A rack drawer is pulled open by two small grips, one near each end of its front panel. Each grip mounts on the 2 mm panel over two 3.4 mm holes, 30 mm apart, one above the other, and can be reached from behind. The panel's end is 8.7 mm outboard of the holes. A 13 mm thumbscrew knob is centred 35 mm above the midpoint between them. A rack door closes 31 mm in front of the panel. The drawer opens at about 24 N, but a user may tug one grip with 200 N when it is locked. Bare hands use it daily indoors. With two to a drawer, 6,000 are needed a year.

A finger has to fit between the panel and the door, so I bend a plain loop from 8 x 5 mm S235 flat bar. It stands 25.5 mm out, 5.5 mm short of the door, and leaves an opening 25 mm high and 20.5 mm deep for one finger.

The bar bends the easy way, across its 5 mm. The inside radius is 12.5 mm, two and a half times that depth, which mild steel takes without cracking. The 8 mm width faces the finger, and the edges are rounded by 1 mm.

Each leg is straight for 8 mm, so the M3 thread, 7 mm deep, ends before the bend. Screws from behind leave the front clean.

Taken as a straight bar free at its ends, the loop sees 200 x 30 / 4 / 33 = 45 MPa, far below yield. After drilling and tapping it is tumbled and chrome plated against wear from hands.

The part in CadQuery (millimetres):

```python
"""Handle. Its feet stand on z = 0, at x = +-HANDLE_R."""

import cadquery as cq

M3 = 3
HANDLE_W, HANDLE_T, HANDLE_EDGE = 8, 5, 1
HANDLE_R = 15
HANDLE_LEG = 8
HANDLE_TAP = 7
SIDES = (1, -1)

path = (
    cq.Workplane("XZ")
    .moveTo(-HANDLE_R, 0)
    .lineTo(-HANDLE_R, HANDLE_LEG)
    .threePointArc((0, HANDLE_LEG + HANDLE_R), (HANDLE_R, HANDLE_LEG))
    .lineTo(HANDLE_R, 0)
)
profile = cq.Sketch().rect(HANDLE_T, HANDLE_W).vertices().fillet(HANDLE_EDGE)
taps = (
    cq.Workplane("XY")
    .pushPoints([(s * HANDLE_R, 0) for s in SIDES])
    .circle(M3 / 2)
    .extrude(HANDLE_TAP)
)

handle = (
    cq.Workplane("XY", origin=(-HANDLE_R, 0, 0))
    .placeSketch(profile)
    .sweep(path)
    .cut(taps)
)

result = handle
```
